At the rear end of a spray lance, this fitting connects the lance to a hose swivel with a G1/4 female thread, sealed by a copper ring of 13.5 × 17 × 1.5 mm. The lance is a stainless tube, 8 mm outside and 6 mm inside, to be joined for good. Around it lies a support sleeve of 20 mm outside and 17.6 mm inside diameter, whose end must be closed and held in line. Water flows at 100 bar, and the joint is tested at 200 bar. The hose also hangs from the swivel, with 67 N acting 119 mm behind the sealing face. The yearly need is 60.

Pressure and a permanent joint to stainless tube point to a weld, so the fitting is turned from 316 bar. The lance enters a socket 8.1 mm wide and 8 mm deep and is welded there; a 6 mm waterway continues its bore.

A spigot 26 mm long and 17.35 mm across fits inside the sleeve with about 0.125 mm all round for adhesive. Its length keeps the lance in line and carries the hose's bending into the sleeve. A 20 mm flange, flush with the sleeve, closes the end and gives the copper ring its face. Two flats, 17 mm apart, take a spanner, so that tightening the swivel does not twist the bond.

The weakest section is the thread's relief, 11 mm outside and 6 mm inside. The hose bends it with 67 N × 119 mm = 8 N m, or 67 MPa, against about 205 MPa yield.

The model, in build123d:

```python
"""Lance union. G1/4 male along +z from its shoulder; the lance is welded into its spigot, which is bonded in the sleeve."""

from build123d import *

LEG_D = 20
LANCE_D = 8
LANCE_BORE = 6
WELD_SOCKET = 8
WELD_PLAY = 0.1
UNION_FLANGE = 8
UNION_FLATS = (17, 6)
UNION_SPIGOT = 26
UNION_D = 17.35
NIPPLE_THREAD = 11
NIPPLE_RELIEF = (11, 3)
G14 = (13.157, 1.337)
UP = (Align.CENTER, Align.CENTER, Align.MIN)


def outline(corners):
    """A face through corners (u, v) or (u, v, radius)."""
    with BuildSketch() as face:
        Polygon(*[c[:2] for c in corners], align=None)
        for radius in sorted({c[2] for c in corners if len(c) > 2}):
            spots = [Vector(c[:2]) for c in corners if c[2:] == (radius,)]
            fillet([v for v in face.vertices() if any((Vector(v) - spot).length < 1e-6 for spot in spots)], radius)
    return face.sketch


def turned(corners):
    """A solid of revolution about z through corners (radius, z)."""
    with BuildPart() as part:
        with BuildSketch(Plane.XZ):
            add(outline(corners))
        revolve(axis=Axis.Z)
    return part.part


def male_end():
    """The corners of a G1/4 end along +z, from its shoulder to the waterway."""
    thread, (relief, relief_w) = G14[0] / 2, NIPPLE_RELIEF
    return [(relief / 2, 0), (relief / 2, relief_w), (thread, relief_w), (thread, NIPPLE_THREAD - 1), (thread - 1, NIPPLE_THREAD), (LANCE_BORE / 2, NIPPLE_THREAD)]


def spanner_flats(across, length):
    """What two flats take from a round body that stands on z = 0."""
    with BuildPart() as waste:
        with GridLocations(2 * across, 0, 2, 1):
            Box(across, across, length, align=UP)
    return waste.part


socket, r, end = (LANCE_D + WELD_PLAY) / 2, UNION_D / 2, -UNION_FLANGE - UNION_SPIGOT
with BuildPart() as union:
    add(turned([(socket, end), (r - 1, end), (r, end + 1), (r, -UNION_FLANGE), (LEG_D / 2, -UNION_FLANGE), (LEG_D / 2, 0), *male_end(), (LANCE_BORE / 2, end + WELD_SOCKET), (socket, end + WELD_SOCKET)]))
    with Locations((0, 0, -UNION_FLATS[1])):
        add(spanner_flats(*UNION_FLATS), mode=Mode.SUBTRACT)

result = union.part
```
